Needed: the plug-in end of a welding torch's neck, 400 a year. It takes current and gas from a socket in the torch's drive, and is pulled out when the neck is changed. Distances count from the socket's floor.

- Socket: bore 16.04 mm, 20 mm deep. A straight 16.2 mm bore in an insulating nose follows.
- Neck: copper tube 13 mm outside, 9 mm inside, beginning at 40 mm, joined for good.
- A ring 16 mm across sits round the neck from 54 mm on.
- An M8 screw from the side, at 34 mm, with a 5.5 mm dog point, must hold the neck and stop it from turning.
- Up to 350 A; argon at 0.3 bar, which must not leak; a 4 mm wire liner passes through.

Brass conducts well enough, turns cleanly and takes hard solder, which joins it to the copper for good. The plug is 15.98 mm across, a close sliding fit in the socket, and 54 mm long, up to the ring.

The bore is 9 mm, like the neck's, so gas and liner meet no step. At 40 mm it opens to 13.1 mm for the tube, with 0.05 mm all round for solder. The wall there is 1.4 mm, or about 66 mm² of brass, and 350 A makes 5.3 A/mm².

A groove near the inner end, 2.8 mm wide and 12.8 mm at its floor, takes an O-ring of 2 mm cord, which keeps the gas in.

The screw's dog point drops into a round dimple, 5.6 mm wide and 1.7 mm deep. It ends 3 mm before the wide bore begins, where the wall is still 3.5 mm, so half of it remains under the screw.

The part in OpenSCAD (millimetres):

```openscad
// Neck plug. The socket's floor lies at z = 226, and the neck leads off toward +z.

$fn = 96;

LEAD_IN = 0.5;
BORE_LEAD_IN = 0.3;

O_RING_GROOVE = [2.8, 1.6];  // on a spigot: width, depth
PLUG = 16;  // the plug's nominal diameter
PLUG_DEPTH = 20;  // its depth in the socket
GAS_WAY = 9;  // its bore
DRIVE_END = 246;
NECK = PLUG;
NECK_START = DRIVE_END - PLUG_DEPTH;
NECK_PLUG_END = 280;
CONDUCTOR_D = 13;
CONDUCTOR_START = 266;
NECK_PLUG_R = (PLUG - 0.02) / 2;
GAS_WAY_R = GAS_WAY / 2;
CONDUCTOR_BORE_R = (CONDUCTOR_D + 0.1) / 2;
NECK_GROOVE_D = PLUG - 2 * O_RING_GROOVE[1];  // for its O-ring
NECK_GROOVE_Z = NECK_START + 4;  // the groove's middle
NECK_SCREW_Z = 260;
NECK_DIMPLE = [5.6, 1.7];  // diameter, depth; the screw's dog point keys the neck

// Half section: x is the radius, y the height.
module neck_section() {
    difference() {
        polygon([
            // outside, from the bottom up
            [NECK_PLUG_R - LEAD_IN, NECK_START],
            [NECK_PLUG_R, NECK_START + LEAD_IN],
            [NECK_PLUG_R, NECK_PLUG_END - LEAD_IN],
            [NECK_PLUG_R - LEAD_IN, NECK_PLUG_END],
            // bore, from the top down
            [CONDUCTOR_BORE_R + BORE_LEAD_IN, NECK_PLUG_END],
            [CONDUCTOR_BORE_R, NECK_PLUG_END - BORE_LEAD_IN],
            [CONDUCTOR_BORE_R, CONDUCTOR_START],
            [GAS_WAY_R + BORE_LEAD_IN, CONDUCTOR_START],
            [GAS_WAY_R, CONDUCTOR_START - BORE_LEAD_IN],
            [GAS_WAY_R, NECK_START + BORE_LEAD_IN],
            [GAS_WAY_R + BORE_LEAD_IN, NECK_START]
        ]);

        // O-ring groove
        translate([NECK_GROOVE_D / 2, NECK_GROOVE_Z - O_RING_GROOVE[0] / 2])
            square([3, O_RING_GROOVE[0]]);
    }
}

module neck_dimple() {
    translate([0, NECK / 2, NECK_SCREW_Z])
        rotate([90, 0, 0])
            cylinder(d = NECK_DIMPLE[0], h = NECK_DIMPLE[1]);
}

difference() {
    rotate_extrude() neck_section();
    neck_dimple();
}
```
